On each side of our tracked carrier an outer plate holds the drive sprocket's outer bearing. It has to stand off from the inner frame plate, and come away whole when the track is changed. Please design the distance piece; two are used per side, 40 a year.

The facing surfaces of the two plates are 140 mm apart. Measured from the sprocket's axis, the pieces sit 582 mm forward and 8 mm down, and 152 mm forward and 50 mm up. The inner plate is 10 mm thick, and its far side can be reached only through a 24 mm hole in the hull.

Track horns and idler pass close by: keep within 19 mm of the piece's own axis. At motor peak the outer plate pushes each piece sideways with up to 1.6 kN. It works in mud.

A plain round bar does this: S355, 22 mm in diameter, sawn to 140 mm. Its 11 mm radius leaves 8 mm to the passing horns.

One end is welded to the outer plate, so the bars leave with it. The other is tapped M12, 28 mm deep, for a bolt through the inner plate. An M12 hexagon head measures about 21 mm over its corners and passes the 24 mm hole, but an ordinary 18 mm socket, about 25 mm outside, does not. So the bolt must be a socket-head cap screw M12 x 30: its head is 18 mm across, and its 10 mm key passes easily.

With both ends held, 1.6 kN bends the bar by 1.6 × 70 = 112 N·m. At the tapped end that is 112,000 / 953 mm³ = 117 MPa, a third of yield.

The bolted face matters more. Clamped with 40 kN, a 22 mm face round a 13.5 mm hole starts to open at 40 × 3.8 mm = 150 N·m, so it stays shut. A thinner bar would hardly open sooner: at 20 mm it takes 40 × 3.64 = 146 N·m. But clamp and bending would then press the edge of its face with 234 + 180 = 414 MPa, over yield, against 169 + 125 = 294 MPa at 22 mm.

The part in OpenSCAD (millimetres):

```openscad
// Tie bar, along z on its own axis: z = 0 is the tapped end, which meets the inner plate.

$fn = 96;

TRACK_Y = 383;
FRAME_GAP = 120;
AXLE_SHIM = 2;
AXLE_TAP = 28;
AXLE_LENGTH = FRAME_GAP - AXLE_SHIM;
PLATE = 6;
FRAME_IN = TRACK_Y - AXLE_LENGTH / 2;
FRAME_OUT = FRAME_IN + FRAME_GAP;
OUTER_GAP = 14;
OUTER_Y = FRAME_OUT + PLATE + OUTER_GAP;
TIE_D = 22;
TIE_LENGTH = OUTER_Y - FRAME_IN;
thread = 12;
eps = 0.01;

module rod(diameter, length, thread, depth) {
    difference() {
        cylinder(d = diameter, h = length);
        translate([0, 0, -eps])
            cylinder(d = thread, h = depth + eps);
    }
}

rod(TIE_D, TIE_LENGTH, thread, AXLE_TAP);
```
